The drive of a carousel sits inside a round steel pedestal with a service opening in its side. The opening needs a removable cover against dripping water and stray hands.

Heights are from the floor.
- Pedestal: outer radius 380 mm, wall 4 mm.
- The opening spans 80° of the circumference and runs from 12 to 575 mm, where a table plate projects 20 mm beyond the shell.
- Cables and a 12 mm hose enter through the bottom of the opening, centred at 72 mm; the cover must come off without disturbing them.
- M4 threads in the shell, 3° outside each side of the opening, at 142 and 527 mm.
- No load but its own weight and a knock.
- Damp room. Ten a year.

The cover follows the shell, so it is a sheet cut by laser and rolled to 380 mm inside radius. At this load 1.5 mm of S235 is enough, as the curve makes it stiff. It is powder coated, because it is screwed on and not welded.

It spans 92°, which laps the shell by 6° or 40 mm at each side. The four 4.5 mm holes lie in the middle of these laps, over the M4 threads, with a little play for the rolled shape.

The height is 547 mm, from 20 to 567 mm above the floor. Below it 8 mm remain over the pedestal's foot, and above it 8 mm under the table plate.

The cables and the hose go in 20° to 60° from the opening's left side, through one slot from 62 to 82 mm. It leaves the hose 4 mm above and below, and its edges are rounded before coating. The slot is open at the cover's left edge: with the screws out, the cover is turned to the right round the shell by 70°, until hose and cables have left the slot, and comes straight off. So nothing has to be unplugged. Slots from the lower edge would not do, as the cover would have to rise by 58 mm to clear the hose, and the filling head's foot juts out 20 mm above it.

The cover reaches so far down to keep hands out. If it ended above the hose, at 102 mm, the gap under it would be 90 mm high and 80° wide, and the drive's belt is only some 450 mm from there, where ISO 13857 asks for 850 mm. Behind a slot of up to 20 mm it asks for 120 mm, and the belt is well beyond that.

The strip under the slot is 42 mm high and joined to the cover at its right end only, so its left end has a fifth 4.5 mm hole. The pedestal's designer is asked for the M4 thread behind it, 3° outside the opening's left side at 41 mm. Without that screw the strip can be pulled aside, and the cover does not keep hands out until the thread is there.

CAD program (OpenSCAD, mm):

```openscad
/*
Pedestal cover. The cables go in through its slot, which is open at the left edge, so that the cover can be turned off them.

z = 0 is its lower edge, 20 above the floor. HATCH_Z, HATCH_SCREWS_Z, SLOT_Z and the height in STRIP_SCREW count from the ground, 458 below the floor.
*/

$fn = 96;

PEDESTAL_R = 380;
HATCH_FROM = 195;
HATCH_ANGLE = 80;
HATCH_LAP = 6;
HATCH_Z = [478, 1025];
HATCH_SCREWS_Z = [600, 985];
SLOT_Z = [520, 540];  // no higher than 20, to keep hands out
SLOT_ANGLE = 69;  // counts from the cover's left edge
STRIP_SCREW = [HATCH_FROM - HATCH_LAP / 2, 499];  // it holds the free end of the strip under the slot

HATCH_SCREWS = [
    for (angle = [HATCH_FROM - HATCH_LAP / 2, HATCH_FROM + HATCH_ANGLE + HATCH_LAP / 2], z = HATCH_SCREWS_Z)
        [angle, z]
];

// Part of a ring about z, from angle 0
module shell(r0, r1, z0, z1, angle) {
    rotate_extrude(angle = angle, $fn = 720)
        translate([r0, z0])
            square([r1 - r0, z1 - z0]);
}

// Through a shell about z, at [angle, height]
module radial_holes(d, radius, spots) {
    for (spot = spots)
        rotate([0, 0, spot[0]])
            translate([radius - 10, 0, spot[1]])
                rotate([0, 90, 0])
                    cylinder(d = d, h = 20);
}

module cover() {
    difference() {
        shell(PEDESTAL_R, PEDESTAL_R + 1.5, 0, HATCH_Z[1] - HATCH_Z[0], HATCH_ANGLE + 2 * HATCH_LAP);

        rotate([0, 0, -1])
            shell(PEDESTAL_R - 10, PEDESTAL_R + 10, SLOT_Z[0] - HATCH_Z[0], SLOT_Z[1] - HATCH_Z[0], SLOT_ANGLE + 1);

        radial_holes(4.5, PEDESTAL_R, [
            for (screw = concat(HATCH_SCREWS, [STRIP_SCREW]))
                [screw[0] - HATCH_FROM + HATCH_LAP, screw[1] - HATCH_Z[0]]
        ]);
    }
}

cover();
```
